The turning output of a robot joint: it holds three planets and drives the next link. Set z = 0 at its face toward the planets, positive outward, and count angles from one planet.

A 45 x 58 x 7 bearing supports it from z 0 to 7. A 5 x 16 x 5 bearing for the sun shaft sits in its centre, z 1 to 6. The planets turn on 5 mm pins, 18 mm long, at 14 mm radius; they are 22.5 mm over the tips, and with their washers fill z -9 to 0. A rear plate must be held at z -9, by M3 screws at 17.5 mm radius, midway between planets.

The link has twelve places on a 36 mm circle, from 15 degrees in steps of 30: 6 mm dowels at 45, 165 and 285 degrees, M4 screws elsewhere.

Peak torque is 30 Nm; the outer face bears 1,300 N radially and 550 N axially. Keep it light. 1,500 a year.

Threads, pressed pins and posts all share one light piece, so I choose 7075-T6, turned in two chuckings, milled and anodised. The body is 8.5 mm thick. Its 45 mm journal fills the bearing, and a 48 mm flange, 1.5 mm thick, rests on the inner ring and passes on an inward push.

The three posts are part of the body, which saves a joint at their roots. They measure 8 x 7.6 mm, and their bevelled, rounded corners clear the planets' tips by 0.5 mm. Each pin carries 714 N at peak and is pressed 5.5 mm deep into a blind hole, so the hole doesn't open through the output face.

The M4 threads are 5.5 mm deep, so their holes don't open toward the planets. Three dowels can take the whole torque: 30 Nm at 18 mm is 556 N each, or 15 MPa on a 6 x 6 mm bearing area. The centre bearing goes in from the front against a 13.5 mm shoulder.

CAD program (build123d, mm):

```python
"""Output carrier."""

import math
from build123d import *

BREAK = 0.3  # edge breaks and lead-ins
SNUG = 0.02  # interference of a pressed pin; play of the centre bearing's outer ring, which is set in retaining compound
OUTPUT_BEARING = (45, 58, 7)  # 6809-ZZ/C4: bore, outside, width
SUN_BEARING = (5, 16, 5)  # 625-ZZ
NEEDLE_CAGE = (5, 8, 8)  # K5x8x8
SHIM = (5, 10, 0.5)  # DIN 988
PIN_D = 5
PITCH = {2: 0.4, 2.5: 0.45, 3: 0.5, 4: 0.7}  # ISO 261 coarse threads
MODULE = 0.5
PLANET_TEETH = 43
RING_TEETH = 99
PLANETS = 3
PLANET_R = MODULE * (RING_TEETH - PLANET_TEETH) / 2
FLANGE_D, FLANGE_T = 48, 1.5
CARRIER_T = OUTPUT_BEARING[2] + FLANGE_T
SUN_BEARING_SEAT, SUN_SHOULDER_D = 1, 13.5
FLANGE_HOLES, FLANGE_PCD, FLANGE_START = 12, 36, 15
FLANGE_M, FLANGE_SINK_D, FLANGE_DOWEL_D = 4, 4.8, 6
FLANGE_THREAD, FLANGE_DRILL, FLANGE_DOWEL_DEPTH = 5.5, 7, 6  # depths
FLANGE_ANGLES = [FLANGE_START + k * 360 / FLANGE_HOLES for k in range(FLANGE_HOLES)]
FLANGE_DOWEL_ANGLES = FLANGE_ANGLES[1::FLANGE_HOLES // PLANETS]
FLANGE_SCREW_ANGLES = [a for a in FLANGE_ANGLES if a not in FLANGE_DOWEL_ANGLES]
POST_R, POST_START, POST_H = 17.5, 180 / PLANETS, NEEDLE_CAGE[2] + 2 * SHIM[2]
POST_L, POST_W, POST_BEVEL, POST_CORNER_R = 8, 7.6, 1.8, 2
POST_M = 3
POST_THREAD = 7
POST_DRILL = 8.5
PIN_DEPTH, PIN_DRILL = 5.5, 6.2
CARRIER_D = OUTPUT_BEARING[0]
SUN_SEAT_D = SUN_BEARING[1] + SNUG
FOOT = (Align.CENTER, Align.CENTER, Align.MIN)
HANG = (Align.CENTER, Align.CENTER, Align.MAX)


def polar(r, angle):
    return r * math.cos(math.radians(angle)), r * math.sin(math.radians(angle))


def half_section(*corners):
    """The sketch of a turned piece, from its corners: (diameter, z) or (diameter, z, chamfer)."""
    with BuildSketch(Plane.XZ) as section:
        Polygon(*[(d / 2, z) for d, z, *_ in corners], align=None)
        for d, z, size in (corner for corner in corners if len(corner) == 3):
            chamfer(section.vertices().sort_by_distance((d / 2, z, 0))[0], size)
    return section.sketch


def post_outline():
    """The post on +x; its bevels clear the planets' tips."""
    with BuildSketch() as post:
        with Locations((POST_R, 0)):
            Rectangle(POST_L, POST_W)
        chamfer(post.vertices(), POST_BEVEL)
        fillet(post.vertices(), POST_CORNER_R)
    return post.sketch


journal, seat = CARRIER_D, SUN_SEAT_D
with BuildPart() as carrier:
    revolve(half_section(
        (SUN_SHOULDER_D, 0), (journal, 0, BREAK), (journal, OUTPUT_BEARING[2]), (FLANGE_D, OUTPUT_BEARING[2]),
        (FLANGE_D, CARRIER_T, BREAK), (seat, CARRIER_T, BREAK), (seat, SUN_BEARING_SEAT), (SUN_SHOULDER_D, SUN_BEARING_SEAT)), Axis.Z)
    with BuildSketch():
        with PolarLocations(0, PLANETS, POST_START):
            add(post_outline())
    extrude(amount=-POST_H)
    with Locations((0, 0, -POST_H)), PolarLocations(POST_R, PLANETS, POST_START):
        Cylinder(POST_M / 2, POST_THREAD, align=FOOT, mode=Mode.SUBTRACT)
        Cylinder((POST_M - PITCH[POST_M]) / 2, POST_DRILL, align=FOOT, mode=Mode.SUBTRACT)
    with PolarLocations(PLANET_R, PLANETS):
        Cylinder((PIN_D - SNUG) / 2, PIN_DEPTH, align=FOOT, mode=Mode.SUBTRACT)
        Cylinder(PIN_D / 2 - 0.1, PIN_DRILL, align=FOOT, mode=Mode.SUBTRACT)
        Cone(PIN_D / 2 + BREAK, PIN_D / 2 - BREAK, 2 * BREAK, align=FOOT, mode=Mode.SUBTRACT)
    with Locations(*[(*polar(FLANGE_PCD / 2, a), CARRIER_T) for a in FLANGE_SCREW_ANGLES]):
        CounterSinkHole(FLANGE_M / 2, FLANGE_SINK_D / 2, FLANGE_THREAD, 90)
        Cylinder((FLANGE_M - PITCH[FLANGE_M]) / 2, FLANGE_DRILL, align=HANG, mode=Mode.SUBTRACT)
    with Locations(*[(*polar(FLANGE_PCD / 2, a), CARRIER_T) for a in FLANGE_DOWEL_ANGLES]):
        CounterSinkHole(FLANGE_DOWEL_D / 2, FLANGE_DOWEL_D / 2 + 0.2, FLANGE_DOWEL_DEPTH, 90)
        Cylinder(FLANGE_DOWEL_D / 2 - 0.1, FLANGE_DOWEL_DEPTH + 0.5, align=HANG, mode=Mode.SUBTRACT)

result = carrier.part
```
